Behind a robot's bumper, a sprung arm swings a few degrees and works a switch; one base must hold arm, spring and switch in line. Take the arm's pivot as origin, X along the arm, Y toward the bumper, Z up from the two chassis posts on which the base stands. These posts are at (0, 0) and (24, −24) and take 2.9 mm screws. The arm is 6 mm high with a bore of 6.75 mm, and lies between Y −4 and −1. Its spring, 5.5 mm across, acts at X 16, is 13.5 mm long when fitted, and pushes the arm outward with 3 to 4.5 N. The switch is 5.8 mm thick, with two 2 mm holes at Y −12.7, X 25.75 and 32.25. Without the bumper, the arm may swing out by only half a degree. The knock itself goes elsewhere. 60,000 a year are for the left side.

Forces of a few newtons allow a 2 mm plate of ABS, moulded in a plain two-plate tool because every feature stands straight up from it.

The pivot is a post of 6.4 mm, bored for the chassis screw, so one screw both holds the plate and keeps the arm on. It ends at 8.6 mm. The arm rests on a pad 0.25 mm high and keeps 0.35 mm of play under the screw's washer. The second hole stops the plate from turning.

The spring sits in a pocket 5.8 mm wide with its back wall at Y −17.5, which gives the fitted length of 13.5 mm to the arm's face at −4. Two pegs of 1.95 mm place the switch. A small block at X 18 to 22 has its face 0.2 mm beyond the arm, which is half a degree at that distance.

CAD program (CadQuery, mm):

```python
"""Left bump bracket."""

import math
import cadquery as cq

WALL = 2
DRAFT = 0.6  # degrees, on the pivot post, the spring's pocket and the screw holes; the plate's edge, pad, stop and pegs are straight

CLEAR = 3.2
GLUE_GAP = 0.05  # play of a glued seat
BUMP_ARM_H = 6
BUMP_FACE_Y, BUMP_ARM_T, BUMP_SPRING_X, BUMP_SEAT_Y = -4, 3, 16, -17.5
BUMP_STOP_X = 22
BUMP_FREE = 0.5
BUMP_SWITCH_AT, BUMP_SCREW_AT = (29, -12.7), (24, -24)
SWITCH_PITCH = 6.5


def post(point, d, root, tip):
    """Round post, or hole to cut, of diameter d at the tip."""
    foot = d / 2 + (tip - root) * math.tan(math.radians(DRAFT))
    return cq.Workplane(obj=cq.Solid.makeCone(foot, d / 2, tip - root, cq.Vector(*point, root)))


top, (x, y) = WALL + BUMP_ARM_H + 0.6, BUMP_SCREW_AT
free = math.radians(BUMP_FREE)
stop = BUMP_STOP_X * math.sin(free) + (BUMP_FACE_Y + BUMP_ARM_T) * math.cos(free)

plate = (
    cq.Workplane("XY")
    .polyline([(-5, 5), (6, 5), (BUMP_STOP_X + 1, 2.4), (36, -3), (36, -20), (x + 4, y - 4.5), (x - 5, y - 4.5), (9, -21), (-5, -5)])
    .close()
    .extrude(WALL)
    .edges("|Z")
    .filter(lambda e: e.Center().y < 0)
    .fillet(2)
    .edges("|Z and <X and >Y")
    .fillet(3)
)

pad = cq.Workplane("XY", origin=(0, 0, WALL)).circle(9.5 / 2).extrude(0.25)

# Straight pegs with a chamfered tip
pegs = (
    cq.Workplane("XY", origin=(*BUMP_SWITCH_AT, WALL))
    .rarray(SWITCH_PITCH, 1, 2, 1)
    .circle((2 - GLUE_GAP) / 2)
    .extrude(3.3)
    .faces(">Z")
    .edges()
    .chamfer(0.3)
)

spring_seat = (
    cq.Workplane("XY", origin=(BUMP_SPRING_X, BUMP_SEAT_Y + 1.2, WALL))
    .rect(8.8, 5.6)
    .extrude(top - WALL, taper=DRAFT)
)

stop_block = (
    cq.Workplane("XY", origin=(BUMP_STOP_X - 2, stop + 1, WALL))
    .rect(4, 2)
    .extrude(3)
)

# The pocket is widest at the top and narrows down to the plate
widening = 2 * (top - WALL) * math.tan(math.radians(DRAFT))
pocket = (
    cq.Workplane(cq.Plane((BUMP_SPRING_X, BUMP_SEAT_Y + 2.5, top), (1, 0, 0), (0, 0, -1)))
    .rect(5.8 + widening, 5 + widening)
    .extrude(top - WALL, taper=DRAFT)
)

result = (
    plate
    .union(post((0, 0), 6.4, WALL, top))
    .union(pad)
    .union(pegs)
    .union(spring_seat)
    .union(stop_block)
    .cut(pocket)
    .cut(post((0, 0), CLEAR, 0, top))
    .cut(post(BUMP_SCREW_AT, CLEAR, 0, top))
)
```
